This is the upper piece of a welded fork holder at the end of a robot's tool tube. From the tube's axis: the flange above is 160 mm across, with a spigot 80 mm in diameter and 5 high, and six M10 screws on a 125 mm circle that reach 12 mm past its face. Two upright walls, 10 mm thick and 164 long, are welded below with their inner faces at x = ±68. The holder's feet end at x = ±140. A sensor, 40 mm long, sits on the −x edge at y = −56, held by two M4 screws 18 mm apart, and may not stand out beyond the feet. The load is 80 kg, centred up to 200 mm off the axis. Make 40 a year, for dusty air.

Everything meets in one flat piece, so I cut it from S235 plate, which welds well to the walls.

The tilting load is 785 N × 0.2 m = 157 N·m. On a 125 mm circle of six that puts about 0.8 kN on the worst screw, and its share of the weight brings it to 1 kN. The plate is 15 mm thick, so the M10 threads take all 12 mm that the screws reach. It also resists warping as the walls are welded. No screw is more than 37 mm from a wall, so the plate bends little.

A hole of 80.5 mm clears the spigot. The plate is 164 mm long in y, like the walls. On the +x side it runs out to 140 mm, over the foot. On the other it stops at 92, and the 40 mm sensor then ends at 132, inside the foot's edge. Its two M4 holes are tapped into the plate's edge.

The model, in build123d:

```python
"""Holder top."""

from math import acos, atan2, cos, degrees, dist, radians, sin, tan
from typing import NamedTuple
from build123d import *

UP = (0, 0, 1)
FAR = (0, 1, 0)
LEFT = (-1, 0, 0)
RIGHT = (1, 0, 0)
PITCH = {3: 0.5, 4: 0.7, 5: 0.8, 6: 1, 8: 1.25, 10: 1.5, 12: 1.75, 16: 2, 20: 2.5}
CORE = {3: 2.5, 4: 3.3, 5: 4.2, 6: 5, 8: 6.8, 10: 8.5, 12: 10.2, 16: 14, 20: 17.5}
STOCK = 3  # on cast faces that are machined
LEAD = 0.8  # lead-in chamfer of bores, spigots and shaft ends
EDGE_BREAK = 0.5  # ground off the cut edges that a hand meets
CORD, GROOVE_WIDTH, GROOVE_DEPTH = 3, 4, 2.3  # O-rings in faces, squeezed by 23%


class Holes(NamedTuple):
    """Like holes: their mouths, and the way out of the metal. kind: drill, tap, tap through, ream or ream blind."""
    at: list
    out: tuple
    d: float
    depth: float
    kind: str = "drill"
    sink: tuple = ()
    fine: float = 0

    @property
    def pitch(self):
        return self.fine or PITCH[self.d]

    @property
    def drill(self):
        if "ream" in self.kind:
            return round(self.d - (0.2 if self.d < 13 else 0.5), 1)
        return self.d if "tap" not in self.kind else self.d - self.fine if self.fine else CORE[self.d]

    @property
    def blind(self):
        return self.kind in ("tap", "ream blind")

    @property
    def drilled(self):
        return self.depth + (2 * self.pitch if self.kind == "tap" else 0.5 * self.blind)


class Bore(NamedTuple):
    """A face of diameter `face` at `at`, and steps (diameter, depth) below it; the last may be open."""
    at: tuple
    out: tuple
    face: float
    steps: tuple = ()
    open: bool = False


class Spigot(NamedTuple):
    """Round steps (diameter, depth) that stand below `at`, cleared out to the diameter `clear`."""
    at: tuple
    out: tuple
    clear: float
    steps: tuple


class Groove(NamedTuple):
    """The seat of an O-ring in a face; the ring lies against its outer wall."""
    at: tuple
    out: tuple
    bore: float

    @property
    def middle(self):
        return self.bore + 2 * CORD - GROOVE_WIDTH


class Flat(NamedTuple):
    """A milled pad about `at`, with the stock that stands over it."""
    at: tuple
    out: tuple
    length: float
    width: float
    stock: float = STOCK
    corner: float = 25


def polar(r, angle, x=0, y=0):
    return x + r * cos(radians(angle)), y + r * sin(radians(angle))


def ring(centre, out, circle, count, start=0):
    """Points on a bolt circle about y or z."""
    x, y, z = centre
    spots = [polar(circle / 2, start + 360 * k / count) for k in range(count)]
    return [(x + a, y + b, z) if out[2] else (x + a, y, z + b) for a, b in spots]


ISO_CIRCLE = 125
ISO_PILOT = 80
HOLDER_XS = (-92, 140)
HOLDER_Y = 82
HOLDER_TOP = 15
EYE_SENSOR_Y = -56
HOLDER_TAPS = (Holes(ring((0, 0, HOLDER_TOP), UP, ISO_CIRCLE, 6), UP, 10, HOLDER_TOP, "tap through"),
               Holes([(HOLDER_XS[0], EYE_SENSOR_Y + y, HOLDER_TOP / 2) for y in (-9, 9)], LEFT, 4, 12, "tap"))


def half_section(points):
    """Points (radius, z), to be revolved about z."""
    points = [p for k, p in enumerate(points) if dist(p, points[k - 1]) > 1e-6]
    return Face(Wire.make_polygon([(r, 0, z) for r, z in points]))


def spun(points):
    return Solid.revolve(half_section(points), 360, Axis.Z)


def tube(outside, inside, z0, z1):
    return spun([(inside / 2, z0), (outside / 2, z0), (outside / 2, z1), (inside / 2, z1)])


def belt(circles):
    """The outline that runs anticlockwise round circles (x, y, r); it is hollow where r is negative."""
    normals = [degrees(atan2(b[1] - a[1], b[0] - a[0]) - acos((a[2] - b[2]) / dist(a[:2], b[:2]))) for a, b in zip(circles, [*circles[1:], circles[0]])]
    edges = []
    for k, (x, y, r) in enumerate(circles):
        start, end, after = normals[k - 1], normals[k], circles[(k + 1) % len(circles)]
        turn = (end - start) % 360 if r > 0 else -((start - end) % 360)
        edges += [Edge.make_three_point_arc(*(polar(r, start + turn * t, x, y) for t in (0, 0.5, 1))), Edge.make_line(polar(r, end, x, y), polar(after[2], end, *after[:2]))]
    return Face(Wire(edges))


def rounded(corners):
    """An anticlockwise polygon whose corners (x, y, r) are rounded."""
    circles = []
    for k, (x, y, r) in enumerate(corners):
        a, b = ((Vector(*corners[j % len(corners)][:2]) - Vector(x, y)).normalized() for j in (k - 1, k + 1))
        centre = Vector(x, y) + (a + b) * (r / abs(a.cross(b).Z))
        circles.append((centre.X, centre.Y, r if b.cross(a).Z > 0 else -r))
    return belt(circles)


def oblong(x0, x1, y0, y1, r):
    return rounded([(x0, y0, r), (x1, y0, r), (x1, y1, r), (x0, y1, r)])


def facing(at, out):
    """The place whose z points along `out`."""
    return Location(Plane(at, RIGHT if abs(out[0]) < 1e-9 else FAR, out))


def prism(face, z0, z1):
    return Pos(0, 0, z0) * Solid.extrude(face, (0, 0, z1 - z0))


def cutters(feature):
    """What a hole pattern, groove, flat, bore or spigot takes away."""
    if isinstance(feature, Holes):
        r, depth, over = feature.d / 2, feature.depth, 6 if feature.sink else 1
        mouth = [(feature.sink[0] / 2, over), (feature.sink[0] / 2, -feature.sink[1]), (r, -feature.sink[1])] if feature.sink else [(r, over)]
        core = feature.drill / 2
        end = [(r, -depth), (core, -depth), (core, -feature.drilled), (0, -feature.drilled - core * tan(radians(20)))] if feature.blind else [(r, -depth - 1), (0, -depth - 1)]
        tool = spun([(0, over), *mouth, *end])
        return [facing(at, feature.out) * tool for at in feature.at]
    if isinstance(feature, Groove):
        return [facing(feature.at, feature.out) * tube(feature.middle + GROOVE_WIDTH, feature.middle - GROOVE_WIDTH, -GROOVE_DEPTH, 1)]
    if isinstance(feature, Flat):
        pad = oblong(-feature.length / 2, feature.length / 2, -feature.width / 2, feature.width / 2, feature.corner)
        return [facing(feature.at, feature.out) * prism(pad, 0, feature.stock + 1)]
    points, z = [], 0
    for d, depth in feature.steps:
        points += [(d / 2 + (LEAD if isinstance(feature, Bore) else -LEAD), z), (d / 2, z - LEAD), (d / 2, -depth)]
        z = -depth
    if isinstance(feature, Spigot):
        return [facing(feature.at, feature.out) * spun([*points, (feature.clear / 2, z), (feature.clear / 2, 0)])]
    rim = feature.face / 2 or points[0][0]
    end = [(points[-1][0], z - 1), (0, z - 1)] if feature.open else [(0, z)]
    return [facing(feature.at, feature.out) * spun([(0, 3 * STOCK), (rim, 3 * STOCK), (rim, 0), *points, *end])]


def machine(*features):
    """Cuts bores, flats and then holes into the piece that is being built."""
    for feature in features:
        if not isinstance(feature, Holes):
            add(cutters(feature), mode=Mode.SUBTRACT)
    holes = [tool for feature in features if isinstance(feature, Holes) for tool in cutters(feature)]
    if holes:
        add(holes, mode=Mode.SUBTRACT)


def plate(face, thickness, *features, holes=(), broken=None):
    """A flat piece on z = 0, with cut holes (x, y, diameter) and machined features; `broken` picks the edges of each side that are broken."""
    with BuildPart() as part:
        with BuildSketch():
            add(face)
            for x, y, d in holes:
                with Locations((x, y)):
                    Circle(d / 2, mode=Mode.SUBTRACT)
        extrude(amount=thickness)
        if broken:
            chamfer([edge for side in part.faces().filter_by(Plane.XY) for edge in broken(side)], EDGE_BREAK)
        machine(*features)
    return part.part


result = plate(oblong(*HOLDER_XS, -HOLDER_Y, HOLDER_Y, 2), HOLDER_TOP, *HOLDER_TAPS, holes=[(0, 0, ISO_PILOT + 0.5)])
```
